We need the cover for the front left corner of a roof robot. It also carries a satellite antenna.

Positions are left (seen from the front) and forward of the robot's centre, and up from the 2 mm plate that the cover stands on and is fixed to from below. It runs out to 334 and forward to 364, where a tab has an M3 thread, 282 left and 9 up. The track's side plate stands at 243 left. The next cover begins at 117 forward.

The antenna has a 37 mm base and an M12 stud 13 long; its seat is at 274 left, 296 forward, 40.6 up. Its nut is 6 high. A sensor 24 tall stands inside at 286 left and 330 forward. A 14 mm tube with leads comes through the side plate at 244 forward, its axis 21 up. It ends flush with the plate's outer face, and stays when the cover lifts off.

Sun, rain and knocks from careless users. 300 a year.

An antenna seat, hidden screw points and a double-curved skin in one piece call for injection moulding, which 300 a year can still carry. ASA stands up to sun.

The wall is 2.5 mm with 2.5 degrees of draft, and the corners are blended. The skin steps down from a platform, about 40 high, to a rounded bulge on the outside.

The antenna stands on a raised ring. The plastic there is 3.8 thick, which leaves 9.2 mm of stud for the 6 mm nut. The hole is 12.4.

Four 8 mm bosses reach down from the roof to the plate and take tapping screws from below, so none shows on top. The notch for the tube's leads is open at the rim. The cover lifts straight off, and the mould needs no slide there. A fifth screw holds the nose; its 3.4 hole is drilled in a jig afterwards, again to save a slide.

The model, in CadQuery:

```python
"""Front left pod, the cover. Left is -x and forward is -y from the robot's centre; z is up from the plate.

LEAD_Z, ANTENNA_Z and NOSE_SCREW_Z are heights over the ground, where the plate's top lies at POD_Z.
"""

import math
import cadquery as cq

CLEAR = {2.5: 2.9, 3: 3.4, 4: 4.5, 5: 5.5, 6: 6.6, 8: 9}
PLATE = 4
TRACK_OUT = 239
SIDE_X = TRACK_OUT + PLATE
LEAD_Y, LEAD_Z, LEAD_HOLE = 244, 151, 14  # the lead tube's axis and its diameter
POD_Z = 130
POD_WALL = 2.5
POD_DRAFT = 2.5
POD_ROWS = (
    (-364, 255, 298, 314, 27, 23), (-354, 248, 301, 327, 33, 26), (-337, 244, 304, 332, 40, 28),
    (-312, 244, 305, 334, 40, 28), (-272, 244, 305, 334, 40, 28), (-220, 244, 302, 324, 39, 26),
    (-170, 244, 286, 299, 36, 24), (-130, 244, 270, 277, 33, 22), (-118, 245, 266, 272, 31, 21),
)
POD_SCREWS = ((320, -300), (259, -335), (288, -240), (259, -150))
POD_BOSS, POD_PILOT, POD_COUNTERBORE = 8, 3.3, 11
ANTENNA_X = 274
ANTENNA_Y = -296
ANTENNA_Z = 170.6
ANTENNA_D = 37
ANTENNA_SEAT = 3.8
NOSE_SCREW_X = 282
NOSE_SCREW_Z = 139
DRAFT = 1


def beside(points, t):
    """The corners that lie t to the left of these."""
    out = []
    for k, p in enumerate(points):
        near = points[max(k - 1, 0):k + 2]
        ways = [cq.Vector(b[0] - a[0], b[1] - a[1]).normalized() for a, b in zip(near, near[1:])]
        scale = t / (1 + ways[0].dot(ways[-1]))
        out.append((p[0] - (ways[0].y + ways[-1].y) * scale, p[1] + (ways[0].x + ways[-1].x) * scale))
    return out


def cone(x, y, z, d, height, draft=DRAFT / 2):
    """A drafted boss or core pin, d across at its foot; it narrows along z if draft is positive."""
    return cq.Solid.makeCone(d / 2, d / 2 - height * math.tan(math.radians(draft)), height, cq.Vector(x, y, z))


def even(rows, step=15):
    """Rows at even steps, on curves that pass through the given ones and never overshoot them: a loft through uneven sections bulges."""
    steps = [math.hypot(b[0] - a[0], max(abs(v - u) for u, v in zip(a[1:5], b[1:5]))) for a, b in zip(rows, rows[1:])]
    rates = [[(v - u) / h for u, v in zip(a, b)] for a, b, h in zip(rows, rows[1:], steps)]
    slopes = [
        rates[0],
        *([2 * p * q / (p + q) if p * q > 0 else 0 for p, q in zip(a, b)] for a, b in zip(rates, rates[1:])),
        rates[-1],
    ]
    out, count = [], max(round(sum(steps) / step), 20)
    for i in range(count):
        s, k = i * sum(steps) / (count - 1), 0
        while k < len(steps) - 1 and s > steps[k]:
            s, k = s - steps[k], k + 1
        t, h = s / steps[k], steps[k]
        out.append([
            (1 + 2 * t) * (1 - t) ** 2 * a + t * (1 - t) ** 2 * h * p + t * t * (3 - 2 * t) * b + t * t * (t - 1) * h * q
            for a, b, p, q in zip(rows[k], rows[k + 1], slopes[k], slopes[k + 1])
        ])
    return out


def pod_section(y, x0, x1, x2, high, low, wall, tilt):
    """A left pod's section: inner wall, platform, step, bulge and outer wall, blended at each corner."""
    lean, below = math.tan(math.radians(POD_DRAFT)), 2 + wall
    points = [
        (-x0 + lean * below, -below),
        (-x0 - lean * high, high),
        (-x1, high),
        (-x1 - 0.25 * (x2 - x1), low),
        (-x2 + lean * low, low - 0.2 * (x2 - x1)),
        (-x2 - lean * below, -below),
    ]
    spots = [cq.Vector(x, y + z * tilt, z) for x, z in beside(points, 1.05 * wall)]
    edges, last = [], spots[0]
    for before, here, after, blend in zip(spots, spots[1:], spots[2:], (7, 7, 5, 11)):
        start, end = [
            here + (other - here) * min(0.45, (blend - 0.6 * wall) / (other - here).Length)
            for other in (before, after)
        ]
        edges += [cq.Edge.makeLine(last, start), cq.Edge.makeBezier([start, here, end])]
        last = end
    edges += [cq.Edge.makeLine(last, spots[-1]), cq.Edge.makeLine(spots[-1], spots[0])]
    return cq.Wire.assembleEdges(edges)


def pod_body(wall):
    """A left pod, wall inside its outer face. It runs on below its rim, and its end faces lean for draft."""
    shifts = [1, 0.6, *[0] * (len(POD_ROWS) - 4), -0.6, -1]
    rows = even([(row[0] + wall * shift, *row[1:]) for row, shift in zip(POD_ROWS, shifts)])
    tilts = [math.tan(math.radians(POD_DRAFT)) * (1 - 2 * k / (len(rows) - 1)) for k in range(len(rows))]
    return cq.Solid.makeLoft([pod_section(*row, wall, tilt) for row, tilt in zip(rows, tilts)])


def pod_roof(body, x, y):
    """The height of a left pod's outer face."""
    line = cq.Edge.makeLine(cq.Vector(-x, y, 0), cq.Vector(-x, y, 100))
    return max(v.Z for v in line.intersect(body).Vertices())


def lead_notch():
    """In a left pod's inner wall, open at the rim."""
    y, half, top = -LEAD_Y, LEAD_HOLE / 2, LEAD_Z - POD_Z + LEAD_HOLE / 2
    return (
        cq.Workplane("YZ", origin=(-SIDE_X - 7, 0, 0))
        .polyline([(y - half - 1.5, 0), (y + half + 1.5, 0), (y + half, top), (y - half, top)])
        .close()
        .extrude(7)
        .edges("|X")
        .edges(">Z")
        .fillet(5)
    )


def left_pod():
    """As it leaves the mould."""
    seat = ANTENNA_Z - POD_Z
    outer, middle = pod_body(0), pod_body(POD_WALL / 2)
    pod = (
        cq.Workplane(obj=outer)
        .cut(pod_body(POD_WALL))
        .cut(cq.Workplane("XY").box(400, 800, 10, centered=False).translate((-400, -400, -10)))
        .cut(lead_notch())
    )
    for x, y in POD_SCREWS:
        roof = pod_roof(outer, x, y)
        boss = cq.Workplane(obj=cone(-x, y, 0, POD_BOSS, roof + 5, -DRAFT / 2)).intersect(middle)
        pod = (
            pod.union(boss)
            .cut(cone(-x, y, 0, POD_PILOT + 2, POD_COUNTERBORE))
            .cut(cone(-x, y, POD_COUNTERBORE - 1, POD_PILOT + 0.1, roof - POD_COUNTERBORE + 1 - 1.2 * POD_WALL))
        )
    antenna_hole = (
        cq.Workplane("XY", origin=(-ANTENNA_X, ANTENNA_Y, seat)).circle(12.4 / 2).extrude(-ANTENNA_SEAT)
    )
    return (
        pod.union(cone(-ANTENNA_X, ANTENNA_Y, seat - 2, ANTENNA_D + 5, 2, 30))
        .union(cone(-ANTENNA_X, ANTENNA_Y, seat - ANTENNA_SEAT, 24, 2, -10))
        .cut(antenna_hole)
    )


def nose_screw(z):
    """On the leaning nose of the front left pod, z above its rim."""
    lean = math.radians(POD_DRAFT)
    return cq.Plane(
        origin=(-NOSE_SCREW_X, POD_ROWS[0][0] + z * math.tan(lean), z),
        xDir=(1, 0, 0),
        normal=(0, -math.cos(lean), math.sin(lean)),
    )


nose_hole = (
    cq.Workplane(nose_screw(NOSE_SCREW_Z - POD_Z))
    .workplane(offset=1)
    .circle(CLEAR[3] / 2)
    .extrude(-(POD_WALL + 2))
)

result = left_pod().cut(nose_hole)
```
